- Joins a thin formed plastic cover to the rear panel of a lamp housing, at each of four corners.
- Datum: an M3 screw's axis, and the panel's inner face. The panel is 2 mm thick; the screw is 10 long.
- The cover's rear wall ends 4.75 outboard of the axis. Further out, its inside lies about 2 ahead of the panel's face.
- The cover's side wall is upright, about 14 outboard at 11 ahead, and opens by 2° going forward. Nearer the panel it curves into the rear wall.
- No screw may show on the cover's side near these corners.
- Load: a hand pulling at the cover, 100 N.
- Left and right corners mirror each other.
- 1,600 a year.

With no screw allowed through the side, the block is bonded to the cover's inside. Its bonding face starts 11 mm ahead of the panel, past the cover's curved corner, and follows the wall's 2°. At 24 × 20 mm it loads the glue with 0.2 MPa on average under a 100 N pull. A pull at the cover's rear edge, 23 mm behind the bond's middle, also pries: 100 × 23 / (20 × 24² / 6) adds 1.2 MPa, so the bond's rear end sees about 1.4 MPa. A two-part structural acrylic bears several times that.

From there the block steps inward to a nose 8 mm wide. This passes the edge of the cover's rear wall with 0.75 mm to spare and meets the panel. It holds an M3 thread 9 mm deep, and the screw fills 8 mm of it.

The shape is one outline, 20 mm high and the same above and below its middle. Turned over, it fits the opposite side, so one part serves all four corners. That makes it easy to mill from 6061 bar, and the metal thread outlasts one cut in plastic.

The part in build123d (millimetres):

```python
"""Cover block. Bonded into a lamp cover's rear corner, and screwed to the lamp panel.
Drawn with the panel's inner face at x = -285 and the screw's axis at y = 60.25, z = 0; +x points ahead, +y outboard."""

import math
from build123d import *

X = Vector(1, 0, 0)
SIDES = (1, -1)
PITCH = {2: 0.4, 3: 0.5, 4: 0.7, 5: 0.8, 6: 1, 8: 1.25, 10: 1.5, 12: 1.75, 16: 2}
box_wall = 2.6
box_half = 79.5
box_plan = [(-330, -40), (190, -40), (190, 39), (-20, box_half, 150), (-210, box_half, 500), (-330, 75)]
cover_block_spots, cover_block_h = [(s * 60.25, z) for s in SIDES for z in (140, -32)], 20
lamp_panel_x = -285


def facing(point, way, x=None):
    """The place at a point whose z axis points that way."""
    return Plane(Vector(point), x_dir=x, z_dir=way).location


def rounded(corners):
    """A polygon; a corner's third number is its radius."""
    with BuildSketch(mode=Mode.PRIVATE) as outline:
        Polygon(*[c[:2] for c in corners], align=None)
        for x, y, *radius in corners:
            if radius and radius[0]:
                fillet(outline.vertices().sort_by_distance((x, y, 0))[0], radius[0])
    return outline.sketch


def inset(corners, by):
    """The corners of an anticlockwise polygon whose edges have moved inward, all by one distance or each by its own."""
    by = by if isinstance(by, list) else [by] * len(corners)
    moved = []
    for k, corner in enumerate(corners):
        before, here, after = (Vector(corners[i % len(corners)][:2]) for i in (k - 1, k, k + 1))
        u, v = (here - before).normalized(), (after - here).normalized()
        turn = u.cross(v).Z
        point = here + (v * by[k - 1] - u * by[k]) / turn
        moved.append((point.X, point.Y, *(r - math.copysign(by[k], turn) * bool(r) for r in corner[2:3])))
    return moved


def rod(d, start, way, length, mode=Mode.ADD):
    with Locations(facing(start, way)):
        Cylinder(d / 2, length, align=(Align.CENTER, Align.CENTER, Align.MIN), mode=mode)


def taper(d, start, way, depth, end_d=0):
    with Locations(facing(start, way)):
        Cone(d / 2, end_d / 2, depth, align=(Align.CENTER, Align.CENTER, Align.MIN), mode=Mode.SUBTRACT)


def hole(d, start, way, depth, lead=0):
    """A plain hole, with a lead-in chamfer or countersink of that depth."""
    rod(d, start, way, depth, Mode.SUBTRACT)
    if lead:
        taper(d + 2 * lead, start, way, lead, d)


def tapped(size, start, way, depth, pitch=None):
    """A blind thread, its core drilled three pitches deeper."""
    pitch = pitch or PITCH[size]
    core = round(size - pitch + 0.001, 1)
    hole(size, start, way, depth)
    hole(core, start, way, depth + 3 * pitch)
    taper(core, Vector(start) + Vector(way) * (depth + 3 * pitch), way, core * 0.3)


def upright(sketch, z0, z1, mode=Mode.ADD, lean=0):
    """Extrudes a plan from z0 to z1, its walls leaning in by a draft."""
    with BuildPart(mode=Mode.PRIVATE) as prism:
        extrude(Plane.XY.offset(z0) * sketch, abs(z1 - z0), dir=(0, 0, z1 - z0))
        if lean:
            draft([f for f in prism.faces() if abs(f.normal_at().Z) < 0.5], Plane((0, 0, z0), z_dir=(0, 0, z1 - z0)), lean)
    add(prism.part, mode=mode)


(x0, y0), (x1, y1, _) = inset(box_plan, box_wall)[-1], inset(box_plan, box_wall)[-2]
wall, y = lambda x: (x, y0 + (y1 - y0) * (x - x0) / (x1 - x0)), cover_block_spots[0][0]
with BuildPart() as part:
    upright(rounded([(lamp_panel_x, y - 4), (-270, y - 4), (-250, y + 8), wall(-250), wall(-274), (-280, y + 4, 6.5), (lamp_panel_x, y + 4)]), -cover_block_h / 2, cover_block_h / 2)
    tapped(3, (lamp_panel_x, y, 0), X, 9)

result = part.part
```
